Please design the planet wheel for a 6:1 stage in a robot joint. Each joint has three, so 4,500 a year.

It runs between a sun of 18 teeth and a fixed ring of 90, module 0.4, pressure angle 20°, on an orbit of 10.8 mm radius. Backlash is 0.03 mm in each mesh. At peak torque both meshes push with 309 N, so its pin carries 617 N. The load reverses on every tooth in each turn, because one flank drives and the other is driven. It turns at up to 500 rpm on its pin.

A drawn-cup needle bearing, Ø8 outside and 8 mm long, is pressed into it. Hardened washers of Ø10 stand on either side, 8.2 mm apart. Synthetic gear grease is packed in for life.

Sun and ring leave room for (90 − 18) / 2 = 36 teeth, so the tip circle is Ø15.2. The face is 8 mm wide, the length of the needle bearing, with 0.2 mm of end play between the washers. By Lewis the roots see 309 / (8 × 0.4 × 0.38) = 254 MPa, reversing in each turn. That calls for 16MnCr5, carburised only 0.08 mm deep: a fifth of the module, so that a tough core reaches up into the tips.

The blank is turned and then hobbed on its bore, which keeps teeth and bore concentric. After hardening the wheel is chucked on its tooth flanks, so that they stay so, and the bore is ground to 7.99 mm for a light press on the thin cup; both faces are ground for the washers. The flanks stay as hobbed. Between bore and tooth roots there is 2.7 mm of steel. Chamfers of 0.3 mm break the tooth ends and lead the bearing in.

The model, in CadQuery:

```python
"""Planet."""

import math
import cadquery as cq

EDGE = 0.3  # broken edges and lead-ins
SEAT = 0.01  # the interference of the bore, to N7, with the needle bearing's cup
NEEDLE_BEARING_OD = 8  # outside diameter, once pressed in
NEEDLE_BEARING_L = 8  # width
MODULE = 0.4
PRESSURE_ANGLE = 20
PLANET_TEETH = 36
BACKLASH = 0.03  # in each mesh: 9.5 arcmin at the joint's output
PLANET_D = MODULE * (PLANET_TEETH + 2)
PLANET_W, PLANET_BORE = NEEDLE_BEARING_L, NEEDLE_BEARING_OD - SEAT


def polar(r, angle):
    return r * math.cos(math.radians(angle)), r * math.sin(math.radians(angle))


def gear_outline(teeth, thinner, addendum=1.0, dedendum=1.25):
    """Involute teeth, the first one on +X, each thinner by so much at the pitch circle."""
    alpha = math.radians(PRESSURE_ANGLE)
    pitch = MODULE * teeth / 2
    base, tip, root = pitch * math.cos(alpha), pitch + MODULE * addendum, pitch - MODULE * dedendum
    thick = MODULE * math.pi / 2 - thinner

    def half(r):
        roll = math.acos(base / r)
        return math.degrees(thick / (2 * pitch) + math.tan(alpha) - alpha - math.tan(roll) + roll)

    foot, step = root + MODULE / 4, 360 / teeth  # below the foot the root is rounded
    radii = [foot + (tip - foot) * share for share in (0, 0.12, 0.35, 0.65, 1)]
    gear = cq.Workplane("XY").moveTo(*polar(foot, -half(foot)))
    for k in range(teeth):
        a = k * step
        gear = (
            gear.spline([polar(r, a - half(r)) for r in radii[1:]], includeCurrent=True)
            .threePointArc(polar(tip, a), polar(tip, a + half(tip)))
            .spline([polar(r, a + half(r)) for r in radii[-2::-1]], includeCurrent=True)
            .threePointArc(polar(root, a + step / 2), polar(foot, a + step - half(foot)))
        )
    return gear.close()


planet_blank = (
    cq.Workplane("XY")
    .circle((PLANET_D + 0.02) / 2)
    .circle(PLANET_BORE / 2)
    .extrude(PLANET_W)
    .faces("|Z")
    .edges()
    .chamfer(EDGE)
)

planet = gear_outline(PLANET_TEETH, BACKLASH / 2).extrude(PLANET_W).intersect(planet_blank)

result = planet
```
